Design the arm that hangs a gripper from a turntable. Measure forward from the table's face, and sideways and up from its axis.

- **Table:** 40 mm pilot, 3 mm high; four M8 threads on a 104 mm circle, 35° from horizontal; 6 mm dowel 52 mm below the axis.
- **Gripper:** top face 38 mm above the axis, centre 72.5 mm forward, 175 mm wide and 64 mm deep. M6 screws come up through it at ±19 mm sideways, ±9.5 mm fore and aft of its centre, and reach 69 mm above the axis. Two 5 mm dowels lie at ±19 mm on its centre line.
- **Two sensor brackets:** undersides 76 mm above the axis; M6 threads at ±57 mm, 37.5 and 56.5 mm forward.
- **Valve block:** behind the gripper, M4 screws at ±15 mm, 56 mm below the axis.
- **Lines:** two hoses and two sensor leads come forward out of a 15 mm bore on the table's axis and must pass through the arm. Two clips hold the leads, with M4 screws at ±52 mm, 52 mm above the axis.

The moment at the table is 31 N m, reversing as it turns over. Low mass matters. 20 a year.

The gripper hangs from above and the table lies behind, so the shape is an upright back with a shelf. One milled 6061 block keeps both faces square without a joint, and it is light.

The back is 16 mm thick. Across the upper screw counterbores about 111 mm of width remains, so 31,000 / (111 × 16² / 6) = 6.5 MPa. Stiffness is ample.

The 14 mm shelf ends 76 mm above the axis, where the sensor brackets sit. A 56 mm wide rib fills the height down to the gripper. It is narrower than the 139 mm shelf, so the bracket screws can be reached from below, and 11 mm radii join the two. They are tightened before the gripper is hung, which leaves only 24 mm under the shelf.

The gripper's screws find 13 mm of M6 thread in the rib's upper part. The dowel holes are reamed only over the lowest 12 mm and opened to 5.2 mm above.

The part in CadQuery (millimetres):

```python
"""Gripper mount. The table's face is y = 0, its axis is x = z = 0, and forward is -y.

SADDLE_FRONT, GRIPPER_Y and BRACKET_Y count from a plane 148.5 behind the table's face.
"""

import math
import cadquery as cq

LEAD = 0.5  # lead-in of bored and reamed holes
PRESS, SLIP = -0.02, 0.02  # reamed holes for dowels
MOUNT_CLIP = (52, 52)
SADDLE_FRONT = -59
ADAPTER_T = 19
ROTARY_T = 51
TABLE_T = 18.5
TABLE_GAP = 1
TABLE_PILOT_D = 40
TABLE_PCD, TABLE_SCREW_ANGLE = 104, 35
MOUNT_W, MOUNT_L = 139, 114
MOUNT_TOP, MOUNT_BOTTOM, MOUNT_BACK_T, MOUNT_TOP_T, RIB_W, RIB_R = 76, -64, 16, 14, 56, 11
RIB_PLAIN, RIB_REAMED = 18, 12  # of the screw and dowel holes, from below
GRIPPER_Y = -221
GRIPPER_SCREWS = [(x, y) for x in (-19, 19) for y in (-9.5, 9.5)]
GRIPPER_DOWELS = [(-19, 0), (19, 0)]
GRIPPER_H = 76
GRIP_VALVE_Z = -49
GRIP_VALVE_SCREW = (15, -7)
BRACKET_Y = -195.5
BRACKET_SCREWS = [(57, -9.5), (57, 9.5)]
ADAPTER_FRONT = SADDLE_FRONT - ADAPTER_T
ROTARY_Y = ADAPTER_FRONT - ROTARY_T / 2
TABLE_FACE = ROTARY_Y - ROTARY_T / 2 - TABLE_GAP - TABLE_T
CLEARANCE = {6: 6.6, 8: 9}
COUNTERBORE = {8: (14, 9)}
POINT = math.tan(math.radians(20))  # a 140 degree drill's point, per mm of radius


def polar(radius, *angles):
    return [(radius * math.cos(math.radians(a)), radius * math.sin(math.radians(a))) for a in angles]


def pad_spots(x, z):
    return [(-x, z), (x, z)]


def turned(points):
    """A solid of revolution about z, from (radius, z)."""
    return cq.Workplane("XZ").polyline(points).close().revolve(360, (0, 0, 0), (0, 1, 0))


TABLE_SCREWS = polar(TABLE_PCD / 2, TABLE_SCREW_ANGLE, 180 - TABLE_SCREW_ANGLE, 180 + TABLE_SCREW_ANGLE, -TABLE_SCREW_ANGLE)
TABLE_DOWEL = TABLE_PCD / 2
MOUNT_UNDERSIDE = MOUNT_TOP - MOUNT_TOP_T
RIB_BOTTOM = GRIPPER_H / 2
MOUNT_TEE = [
    (-MOUNT_W / 2, MOUNT_UNDERSIDE), (-RIB_W / 2, MOUNT_UNDERSIDE), (-RIB_W / 2, RIB_BOTTOM), (RIB_W / 2, RIB_BOTTOM),
    (RIB_W / 2, MOUNT_UNDERSIDE), (MOUNT_W / 2, MOUNT_UNDERSIDE), (MOUNT_W / 2, MOUNT_TOP), (-MOUNT_W / 2, MOUNT_TOP)]
RIB_SCREWS, RIB_DOWELS = [[(x, y + GRIPPER_Y - TABLE_FACE) for x, y in spots] for spots in (GRIPPER_SCREWS, GRIPPER_DOWELS)]
MOUNT_BRACKET_SPOTS = [(side * x, y + BRACKET_Y - TABLE_FACE) for side in (-1, 1) for x, y in BRACKET_SCREWS]
GRIP_VALVE_SPOTS = pad_spots(GRIP_VALVE_SCREW[0], GRIP_VALVE_Z + GRIP_VALVE_SCREW[1])

back = cq.Workplane("XY").box(MOUNT_W, MOUNT_BACK_T, MOUNT_TOP - MOUNT_BOTTOM).translate(
    (0, -MOUNT_BACK_T / 2, (MOUNT_TOP + MOUNT_BOTTOM) / 2))

# The tee, with its two inner corners rounded
mount = (
    cq.Workplane("XZ")
    .polyline(MOUNT_TEE).close()
    .extrude(MOUNT_L)
    .edges(cq.selectors.BoxSelector(
        (-RIB_W / 2 - 1, -MOUNT_L, MOUNT_UNDERSIDE - 1), (RIB_W / 2 + 1, 0, MOUNT_UNDERSIDE + 1)))
    .fillet(RIB_R)
    .union(back)
)

# Holes through the back, from its front face
back_front = cq.Workplane("XZ", origin=(0, -MOUNT_BACK_T, 0))
mount = (
    mount.copyWorkplane(back_front)
    .pushPoints([(0, 0)]).hole(TABLE_PILOT_D, MOUNT_BACK_T)
    .copyWorkplane(back_front)
    .pushPoints([(0, -TABLE_DOWEL)]).hole(6 + SLIP, MOUNT_BACK_T)
    .faces(">Y").edges("%CIRCLE").chamfer(LEAD)
    .copyWorkplane(back_front)
    .pushPoints(TABLE_SCREWS).cboreHole(CLEARANCE[8], *COUNTERBORE[8], depth=MOUNT_BACK_T)
    .copyWorkplane(back_front)
    .pushPoints(pad_spots(*MOUNT_CLIP) + GRIP_VALVE_SPOTS).hole(4, MOUNT_BACK_T)
)

# Bracket holes through the top
mount = (
    mount.copyWorkplane(cq.Workplane("XY", origin=(0, 0, MOUNT_TOP)))
    .pushPoints(MOUNT_BRACKET_SPOTS).hole(CLEARANCE[6], MOUNT_TOP_T)
)

# Rib screws: plain from below, M6 thread above
plain_r, thread_r = CLEARANCE[6] / 2, 6 / 2
plain_end = RIB_BOTTOM + RIB_PLAIN
screw_hole = turned([
    (0, RIB_BOTTOM), (plain_r, RIB_BOTTOM), (plain_r, plain_end),
    (thread_r, plain_end + (plain_r - thread_r) * POINT), (thread_r, MOUNT_TOP), (0, MOUNT_TOP)])
for x, y in RIB_SCREWS:
    mount = mount.cut(screw_hole.translate((x, y, 0)))

# Rib dowels: reamed from below, drilled from above
reamed_r, drilled_r = (5 + PRESS) / 2, 5.2 / 2
reamed_end = RIB_BOTTOM + RIB_REAMED
dowel_hole = turned([
    (0, RIB_BOTTOM), (reamed_r + LEAD, RIB_BOTTOM), (reamed_r, RIB_BOTTOM + LEAD),
    (reamed_r, reamed_end - (drilled_r - reamed_r) * POINT), (drilled_r, reamed_end),
    (drilled_r, MOUNT_TOP), (0, MOUNT_TOP)])
for x, y in RIB_DOWELS:
    mount = mount.cut(dowel_hole.translate((x, y, 0)))

result = mount
```
